- Closes the pump chamber of an immersed coolant pump from below and lets liquid in. Depths are measured down from the joint face.
- Body above: 90 mm round. Its centring skirt, 71.85 mm outside, reaches 2.5 mm down, and a tongue on the same circle reaches 8.5 mm.
- Tapped M5 holes in the body at radius 40, at 60°, 180° and 300°. Their screws have pan heads 3.7 mm high, on spring washers 1.2 mm thick when pressed flat.
- Impeller: 64 mm, its vanes ending at 8.5; the floor must run 0.5 mm below them, flat.
- Shaft end and M6 nut: down to 13.5 in the middle.
- Nothing, screw heads included, lower than 18 mm.
- Inside pressure 0.7 bar; gritty water-based coolant.
- Taken off with a screwdriver to clear chips.
- 6,000 a year.

The floor and the centring bore do the work here, so both are turned in one setting with the joint face. The outside stays mostly as cast, in grey iron from a sand mould.

The bore is 72 mm, which gives the skirt 0.15 mm of play: close enough to centre, loose enough to come off by hand. The floor lies 9 mm down. A 30 mm inlet in the middle leaves liquid a wide ring round the nut.

The bowl's wall is 4.5 to 5 mm and the floor 5.5 mm, but beside the screw holes only 1.25 mm is left. Pressure pushes with 0.07 × π × 36² = 285 N, or 95 N a screw.

Lugs carry the three screws, spot-faced so that the heads stand 1.5 mm below the underside and serve as feet. That saves casting and machining separate ones.

The model, in FreeCAD:

```python
"""Bottom cover. z runs up from its underside, so the joint face lies at 14.5.

JOINT_Z, COVER_Z and FOOT_H are heights from the undersides of the screw heads, 1.5 lower.
"""

from math import cos, radians, sin, tan

import FreeCAD as App
import Part
from FreeCAD import Vector

POCKET_DRAFT = 1.5
PIN_DRAFT = 3
CLEAR = {4: 4.5, 5: 5.5, 6: 6.6}
CHAMBER_D = 90
JOINT_Z = 16
FOOT_R, FOOT_ANGLES = 40, (60, 180, 300)
COVER_Z, COVER_RIM, BOWL_D, LUG_D, LUG_SPOT, FOOT_H = 1.5, 4.5, 82, 10, 12, 3.7
COVER_H = JOINT_Z - COVER_Z
BOWL_BORE = 72
BOWL_FLOOR = 5.5
INLET_D = 30
LOCK_T = {4: 0.9, 5: 1.2, 6: 1.6}
LUG_SEAT = FOOT_H + LOCK_T[5] - COVER_Z


def polar(r, angle):
    return r * cos(radians(angle)), r * sin(radians(angle))


def lean(length, angle):
    return length * tan(radians(angle))


FEET = [polar(FOOT_R, a) for a in FOOT_ANGLES]


def turned(*corners):
    """A solid of revolution about z, from corners (r, z) or (r, z, rounding)."""
    points = [Vector(c[0], 0, c[1]) for c in corners]
    section = Part.Face(Part.makePolygon(points + points[:1]))
    part = section.revolve(Vector(0, 0, 0), Vector(0, 0, 1), 360)
    for r, z, radius in (c for c in corners if len(c) == 3):
        edges = [e for e in part.Edges
                 if isinstance(e.Curve, Part.Circle)
                 and abs(e.Curve.Radius - r) < 1e-5
                 and abs(e.Curve.Center.z - z) < 1e-5]
        part = part.makeFillet(radius, edges)
    return part


def cover_outside(stock=0):
    """The bottom cover's cast outside, solid; stock lies on the joint face."""
    under, top = COVER_H - COVER_RIM, COVER_H + stock
    cover = turned((0, 0), (BOWL_D / 2 - lean(under, PIN_DRAFT), 0, 2), (BOWL_D / 2, under, 1.5),
                   (CHAMBER_D / 2 - lean(COVER_RIM, POCKET_DRAFT), under),
                   (CHAMBER_D / 2 + lean(stock, POCKET_DRAFT), top), (0, top))
    lugs = []
    for angle in FOOT_ANGLES:
        x, y = polar(FOOT_R - 0.2, angle)
        height = under - 0.7
        lugs.append(Part.makeCone(LUG_D / 2 - lean(height, POCKET_DRAFT), LUG_D / 2, height,
                                  Vector(x, y, 0.7)))
    return cover.multiFuse(lugs).removeSplitter()


cover = cover_outside()
cover = cover.cut(turned((0, 0), (INLET_D / 2, 0), (INLET_D / 2, BOWL_FLOOR), (BOWL_BORE / 2, BOWL_FLOOR),
                         (BOWL_BORE / 2, COVER_H - 0.4), (BOWL_BORE / 2 + 0.4, COVER_H), (0, COVER_H)))
for x, y in FEET:
    cover = cover.cut(Part.makeCylinder(CLEAR[5] / 2, COVER_H + 2, Vector(x, y, -1)))
    cover = cover.cut(Part.makeCylinder(LUG_SPOT / 2, LUG_SEAT, Vector(x, y, 0)))  # the screws' heads are the feet

result = cover.removeSplitter()
Part.show(result)
```
